This is the lower half of a mop drive's gearbox in a floor robot: two per robot, 1,000,000 a year, near water. Coordinates start at the mop spindle on the floor, z up. It seats a 26 x 5 mm bearing at z = 26 round a 17 mm sleeve, and a 3 mm worm-wheel pin at (-4.9, 21.0), with the wheel's underside at z = 32. A 27.7 mm motor lies along x from 8 to 40.6 at y = 34.6, z = 39.9, with a 4 x 6 mm vent underneath, centred at x = 33. An upright 10 x 12 mm lift motor stands at (-23.5, 0) with its end at z = 25.6; a 3 mm lift guide is pressed in at (-16.8, -13.4) down to z = 31.6. The drive can swing on a post at (0, 48.6), 7 mm across at z = 24 and tapering 0.6° a side; the deck lies at z = 24. The mop takes up to 0.5 N m. A lid with three 2.2 mm screws closes the case.

Motor, gears, lift and pivot must keep their distances under 0.5 N m, so one stiff PA6-GF30 moulding holds them all.

I part the gearbox at z = 39.9, the height of the motor's axis. The motor then drops into a half-round cradle, and bearing, gears and lift motor also go in from above. A small key enters the can's vent and stops the motor from turning.

The floor starts at z = 24.4, just above the deck. Walls are about 1.7 mm and follow the gear rooms, which keeps the case small and its thickness even. A 1.6 mm ring seats the bearing.

The pivot hole tapers with the post and keeps 0.1 mm of clearance all the way up. The lift guide is pressed 8.3 mm deep into a 2.97 mm hole, since it must stay upright. The lift motor's pocket has round reliefs at its corners, so that the gearbox's sharp edges do not bind. The worm-wheel pin is only dropped in; the lid traps it.

The model, in CadQuery:

```python
"""Mop gear case. ."""

import math
import cadquery as cq


def polar(radius, angle, about=(0, 0)):
    return about[0] + radius * math.cos(math.radians(angle)), about[1] + radius * math.sin(math.radians(angle))


def heading(a, b):
    return math.degrees(math.atan2(b[1] - a[1], b[0] - a[0]))


def both_sides(*points):
    return [(side * x, y) for x, y in points for side in (1, -1)]


DRAFT = 0.6
PIN_DRAFT = 0.8
SHUT_OFF = 3.5  # lean of the edges along which the halves of a mould shut on each other
WALL = 1.8
SMALL_PILOT = 1.75
DECK = 24
MOP_ARM = 48.6
MOP_MODULE, WORM_D, WORM_WHEEL, MOP_PINION, MOP_WHEEL = 0.8, 8, 24, 18, 36
WORM_PIN = polar(MOP_MODULE * (MOP_PINION + MOP_WHEEL) / 2, 103)
WORM_Y = WORM_PIN[1] + (MOP_MODULE * WORM_WHEEL + WORM_D) / 2
MOP_MOTOR_X = 8
MOP_FLOOR = 24.4
WORM_WHEEL_Z = 32
MOP_SPLIT = 39.9
MOP_SCREWS = [(16, 14.5), (-19.3, 12.3), (32, 53.2)]
LIFT_AT = (-23.5, 0)
LIFT_FACE = 57.6
GUIDE_AT = (-16.8, -13.4)
GUIDE_FLOOR = 31.6
LEVER_SCREW = (-9.2, 46)


def draw_in(start, end, angle):
    """How far the draft moves a wall inwards from start to end."""
    return abs(end - start) * math.tan(math.radians(angle))


def disc(radius, places, start, end, angle=DRAFT):
    """Drafted round prisms, narrower at their end."""
    cone = cq.Solid.makeCone(
        radius, radius - draw_in(start, end, angle), abs(end - start),
        cq.Vector(0, 0, start), cq.Vector(0, 0, math.copysign(1, end - start)),
    )
    return cq.Workplane("XY").pushPoints(places).eachpoint(lambda loc: cone.moved(loc))


def rect(x0, x1, y0, y1, start, end, angle=DRAFT, corner=0):
    """Drafted rectangular prism, narrower at its end."""

    def outline(z, inset):
        centre = cq.Workplane("XY", origin=(0, 0, z)).moveTo((x0 + x1) / 2, (y0 + y1) / 2)
        if corner:
            return centre.rect(x1 - x0 - 2 * corner, y1 - y0 - 2 * corner).offset2D(corner - inset).val()
        return centre.rect(x1 - x0 - 2 * inset, y1 - y0 - 2 * inset).val()

    return cq.Workplane(obj=cq.Solid.makeLoft([outline(start, 0), outline(end, draw_in(start, end, angle))], True))


def link(a, ra, b, rb, start, end, angle=DRAFT):
    """Two circles and the tangents between them."""
    way, open_by = heading(a, b), math.degrees(math.acos((ra - rb) / math.dist(a, b)))

    def outline(z, inset):
        r, s = ra - inset, rb - inset
        return (
            cq.Workplane("XY", origin=(0, 0, z))
            .moveTo(*polar(r, way + open_by, a))
            .threePointArc(polar(-r, way, a), polar(r, way - open_by, a))
            .lineTo(*polar(s, way - open_by, b))
            .threePointArc(polar(s, way, b), polar(s, way + open_by, b))
            .close()
            .val()
        )

    return cq.Workplane(obj=cq.Solid.makeLoft([outline(start, 0), outline(end, draw_in(start, end, angle))], True))


def holes(diameter, places, start, end):
    return cq.Workplane("XY", origin=(0, 0, start)).pushPoints(places).circle(diameter / 2).extrude(end - start)


def pilots(diameter, places, mouth, floor):
    """Cored holes for tapping screws: the diameter holds half way down."""
    return disc(diameter / 2 + draw_in(mouth, floor, PIN_DRAFT) / 2, places, mouth, floor, PIN_DRAFT)


def post_radius(height):
    """The mop drives' pivot posts taper with their draft."""
    return 3.5 - (height - DECK) * math.tan(math.radians(DRAFT))


MOP_BEARINGS = (26, 43)
MOP_MOTOR_R, MOP_MOTOR_L, MOP_MOTOR_VENT = 13.85, 32.6, (-22, -28)


def mop_gear_rooms(end, grow=0):
    """For the sleeve gear, the worm wheel and the worm."""
    return [
        disc(16.2 + grow, [(0, 0)], MOP_SPLIT, end),
        disc(11.1 + grow, [WORM_PIN], MOP_SPLIT, end),
        rect(WORM_PIN[0] - 8 - grow, MOP_MOTOR_X - WALL + grow, WORM_PIN[1], WORM_Y + 5.7 + grow,
             MOP_SPLIT, end, corner=1 + grow),
    ]


def motor_cylinder(radius, x0, x1):
    """Round the motor's axis."""
    return cq.Workplane("YZ", origin=(x0, 0, 0)).center(WORM_Y, MOP_SPLIT).circle(radius).extrude(x1 - x0)


def motor_notch():
    """For the motor's rear boss and its terminals."""
    x = MOP_MOTOR_X + MOP_MOTOR_L
    field = (x - 1, x + 3, WORM_Y - 11.6, WORM_Y + 11.6)
    boss = motor_cylinder(5.1, x, x + 4).intersect(rect(*field, MOP_SPLIT, MOP_SPLIT - 6, SHUT_OFF))
    return boss.union(rect(*field, MOP_SPLIT, MOP_SPLIT - 2, SHUT_OFF))


def lead_notch():
    """Way out for the lift motor's lead."""
    return rect(LIFT_AT[0] - 8.4, LIFT_AT[0] - 4, -3.7, 3.7, MOP_SPLIT, MOP_BEARINGS[0] + 0.5, SHUT_OFF)


floor = MOP_BEARINGS[0]
x0, x1 = MOP_MOTOR_X, MOP_MOTOR_X + MOP_MOTOR_L

# the walls from the joint face to the far face, round the gears and the motor
sleeve_wall, wheel_wall, worm_wall = mop_gear_rooms(MOP_FLOOR, 1.7)
case = (
    sleeve_wall.union(wheel_wall)
    .union(worm_wall)
    .union(rect(LIFT_AT[0] - 6.95, -10, -7.95, 7.95, MOP_SPLIT, MOP_FLOOR, corner=1.7))
    .union(link((0, MOP_ARM), 5.6, LEVER_SCREW, 2.8, MOP_SPLIT, MOP_FLOOR))
    .union(rect(-8, 8, WORM_Y, MOP_ARM, MOP_SPLIT, MOP_FLOOR))
    .union(link(GUIDE_AT, 3.3, (-12, -9), 3.4, MOP_SPLIT, MOP_FLOOR))
)
case = case.union(
    motor_cylinder(MOP_MOTOR_R + 1.6, 0, 50).intersect(rect(x0 - 1.9, x1 + 2.1, 10, 60, MOP_SPLIT, MOP_SPLIT - 16))
)
for lug, anchor in zip(MOP_SCREWS, [(11, 13), (-14, 10), (32, WORM_Y + 14)]):
    case = case.union(link(lug, 2.7, anchor, 2.8, MOP_SPLIT, MOP_FLOOR + 4))

for room in mop_gear_rooms(MOP_FLOOR + 1.6):
    case = case.cut(room.faces("<Z").edges().fillet(0.7))
cradle = motor_cylinder(MOP_MOTOR_R, 0, 50).intersect(rect(x0 - 0.2, x1 + 0.2, 10, 60, MOP_SPLIT, MOP_SPLIT - 16))
case = case.cut(cradle.faces("<X").edges("<Z").fillet(0.7))  # rounded like the can's shoulder
case = (
    case.cut(motor_cylinder(10.1 / 2, x0 - 3, x0))
    .cut(motor_notch())
    .cut(holes(21.6, [(0, 0)], MOP_SPLIT, MOP_FLOOR))
    .cut(disc(1.3, both_sides((5, 43.3)), MOP_SPLIT, MOP_FLOOR + 1.7, PIN_DRAFT))  # cores out the root of the pivot
)

case = case.union(cq.Workplane("XY", origin=(0, 0, floor)).circle(14.6).circle(13).extrude(5))
case = case.union(disc(3, [WORM_PIN], floor, WORM_WHEEL_Z - 0.1))
key = (
    cq.Workplane("XY", origin=(0, 0, MOP_SPLIT - MOP_MOTOR_R - 0.5))
    .moveTo(MOP_MOTOR_X - sum(MOP_MOTOR_VENT) / 2, WORM_Y)
    .rect(MOP_MOTOR_VENT[0] - MOP_MOTOR_VENT[1] - 0.6, 2 * 1.95)
    .extrude(2.2)
)
case = case.union(key)
case = case.cut(holes(3.05, [WORM_PIN], WORM_WHEEL_Z, MOP_FLOOR + 0.8))  # the lid shuts the pin in

# The socket with round reliefs for the corners of the motor's gearbox.
reliefs = [(LIFT_AT[0] + x, LIFT_AT[1] + y) for x, y in both_sides((4.7, 5.7), (4.7, -5.7))]
case = (
    case.cut(rect(LIFT_AT[0] - 5.25, LIFT_AT[0] + 5.25, -6.25, 6.25, MOP_SPLIT, LIFT_FACE - 32))
    .cut(disc(0.9, reliefs, MOP_SPLIT, LIFT_FACE - 32))
    .cut(lead_notch())
    .cut(disc(post_radius(MOP_FLOOR) + 0.1, [(0, MOP_ARM)], MOP_FLOOR, MOP_SPLIT))
    .cut(disc(1.4, [LEVER_SCREW], MOP_SPLIT, floor))
    .cut(holes(2.97, [GUIDE_AT], MOP_SPLIT, GUIDE_FLOOR))
    .cut(disc(1.5, [GUIDE_AT], MOP_FLOOR, GUIDE_FLOOR - 1.6))
    .cut(pilots(SMALL_PILOT, MOP_SCREWS, MOP_SPLIT, MOP_SPLIT - 9))
)

result = case
```
